This cover closes an oil-filled fin actuator and carries the fin's 20 mm shaft, 32 a year. With the case's end face as datum, the case has a 68 mm bore and four M4 threads on a radius of 39 mm, at 45° to the hull's length. The shaft's 30 mm collar ends 2.2 mm below the datum. Two flanged bushes, with 24 mm press seats 12 mm long, guide the shaft. A 6 mm pin in the collar, centred 6.7 mm below the datum and reaching 25 mm from the axis, must stop at ±30° under 30 N m. The fin pushes sideways with 300 N, 137 mm above the datum. A bulkhead stands 38 mm aft of the shaft's axis, and the skin begins 48 mm up. Outside is sea water; the oil inside is 0.5 bar higher and must be free of air.

The overhung fin load wants bushes as far apart as the skin allows. The head rises 44 mm above the case, with a bush seat at each end. Counted with their 2 mm flanges, the bushes have their middles 34 mm apart, so the upper one bears 300 x (137 − 5) / 34 = 1,160 N. The 38 mm neck sees only about 7 MPa from that.

One seal groove sits between the bushes. The inner bush runs in oil, no air is shut in between two seals, and the ring holds back just 0.5 bar. A spigot 9 mm long centres the head in the case and has a groove for a 2 mm O-ring.

A pocket milled into the spigot lets the pin swing by 30° each way, and its walls are the stops. A countersunk M6 port in the 10 mm flange fills the actuator and bleeds it. It opens at the spigot's end, lower than the tops of the pocket and the bore, where about 3 cm³ of air would stay if oil were poured in with the shaft upright. So the air is pumped out before the oil is let in. One side of the flange is cut flat at 37.5 mm to pass the bulkhead.

It is turned from 6061 and hard anodised. Spigot, inner seat and seal groove are cut in one chucking, so they run true.

CAD program (FreeCAD, mm):

```python
"""Actuator head. Carries the fin's load in two bushes, with one seal between them, so that no air is shut in and the seal sees only the oil's 0.5 bar.
z counts outward from the hull's axis, so the case's end face, the datum, lies at z = 159; x points aft."""

import math
import FreeCAD as App
import Part
from FreeCAD import Vector

FIN_STOP = 30
STOCK_D = 20
CASE_R = 44
CASE_FLAT = 38
CHAMBER_R = 34
CASE_BOLT_R = 39
CASE_TOP = 159
HEAD_FLANGE = 169
HEAD_TOP = 203
FIN_SEAL = 179
BUSH_LONG = 12
BUSH_R = 12
BLEED_R = 27
CLEAR = {3: 3.4, 4: 4.5, 5: 5.5, 6: 6.6, 8: 9, 10: 11}
CORE = {3: 2.5, 4: 3.3, 5: 4.2, 6: 5, 8: 6.8, 10: 8.5}


def sin(angle):
    return math.sin(math.radians(angle))


def cos(angle):
    return math.cos(math.radians(angle))


def span(start, end):
    return end - start


def polar(r, angles, z=0):
    return [Vector(r * sin(a), r * cos(a), z) for a in angles]


def evenly(count, first=0):
    return [first + 360 * k / count for k in range(count)]


def holes(places, d, depth):
    return [Part.makeCylinder(d / 2, depth + 1, place - Vector(0, 0, depth)) for place in places]


def countersunk(places, d, sink):
    deep = (sink - d) / 2
    return [Part.makeCone(d / 2, sink / 2 + 0.5, deep + 0.5, place - Vector(0, 0, deep)) for place in places]


def half_section(*corners):
    """The half section of a turned piece, from its corners: radius, z and, where it has one, a chamfer."""
    points = []
    for before, corner, after in zip(corners[-1:] + corners[:-1], corners, corners[1:] + corners[:1]):
        at = Vector(corner[0], 0, corner[1])
        if len(corner) > 2:
            for to in (before, after):
                along = Vector(to[0], 0, to[1]) - at
                points.append(at + along * (corner[2] / along.Length))
        else:
            points.append(at)
    return Part.Face(Part.makePolygon(points + points[:1]))


def groove(r, floor, start, end):
    return [(r, start), (floor, start), (floor, end), (r, end)]


CASE_BOLTS = evenly(4, 45)
CASE_GROOVE_R = CHAMBER_R - 1.6
CASE_SPIGOT = 9
COLLAR_R = 15
HEAD_BLEED, BLEED_SINK = Vector(-BLEED_R, 0, HEAD_FLANGE), 14
STOP_PIN_D, STOP_PIN_LONG, STOP_DEEP = 6, 40, 6.5


def stop_pocket(z):
    """What the stop pin sweeps; its two walls are the fin's stops."""
    inner, outer, r = BUSH_R, STOP_PIN_LONG - COLLAR_R + 0.5, STOP_PIN_D / 2
    slant = r * cos(45)

    def at(radius, angle, aside=0):
        return Vector(radius * sin(angle) + aside * cos(angle), radius * cos(angle) - aside * sin(angle), z)

    first, last = -FIN_STOP, FIN_STOP
    edges = [
        Part.Arc(at(outer + r, first), at(outer + r, 0), at(outer + r, last)),
        Part.Arc(at(outer + r, last), at(outer + slant, last, slant), at(outer, last, r)),
        Part.LineSegment(at(outer, last, r), at(inner, last, r)),
        Part.Arc(at(inner, last, r), at(inner - slant, last, slant), at(inner - r, last)),
        Part.Arc(at(inner - r, last), at(inner - r, 0), at(inner - r, first)),
        Part.Arc(at(inner - r, first), at(inner - slant, first, -slant), at(inner, first, -r)),
        Part.LineSegment(at(inner, first, -r), at(outer, first, -r)),
        Part.Arc(at(outer, first, -r), at(outer + slant, first, -slant), at(outer + r, first)),
    ]
    return Part.Face(Part.Wire([edge.toShape() for edge in edges]))


def bleed_ports(places, wall):
    """For countersunk sealing screws, where oil goes in and air comes out."""
    return holes(places, 6, wall) + countersunk(places, CORE[6], BLEED_SINK)


spigot, foot, bore = CHAMBER_R - 0.03, CASE_TOP - CASE_SPIGOT, STOCK_D / 2 + 0.2
seal = groove(bore, STOCK_D / 2 + 2, FIN_SEAL + 3.4, FIN_SEAL)
head = half_section((16, CASE_TOP), (16, foot, 0.5), (spigot, foot, 0.8), *groove(spigot, CASE_GROOVE_R, CASE_TOP - 5.7, CASE_TOP - 3), (spigot, CASE_TOP),
                    (CASE_R, CASE_TOP), (CASE_R, HEAD_FLANGE, 0.5), (19, HEAD_FLANGE), (19, HEAD_TOP, 1), (BUSH_R, HEAD_TOP, 0.5), (BUSH_R, HEAD_TOP - BUSH_LONG),
                    (bore, HEAD_TOP - BUSH_LONG), *seal, (bore, CASE_TOP + BUSH_LONG), (BUSH_R, CASE_TOP + BUSH_LONG), (BUSH_R, CASE_TOP, 0.5))
head = head.revolve(Vector(0, 0, 0), Vector(0, 0, 1), 360)
head = head.cut(Part.makeBox(CASE_R, 2 * CASE_R + 2, HEAD_TOP - foot + 2, Vector(CASE_FLAT - 0.5, -CASE_R - 1, foot - 1)))
cutters = holes(polar(CASE_BOLT_R, CASE_BOLTS, HEAD_FLANGE), CLEAR[4], span(CASE_TOP, HEAD_FLANGE))
cutters += bleed_ports([HEAD_BLEED], span(foot, HEAD_FLANGE))
cutters.append(stop_pocket(foot).extrude(Vector(0, 0, STOP_DEEP)))
for cutter in cutters:
    head = head.cut(cutter)

result = head
Part.show(result)
```
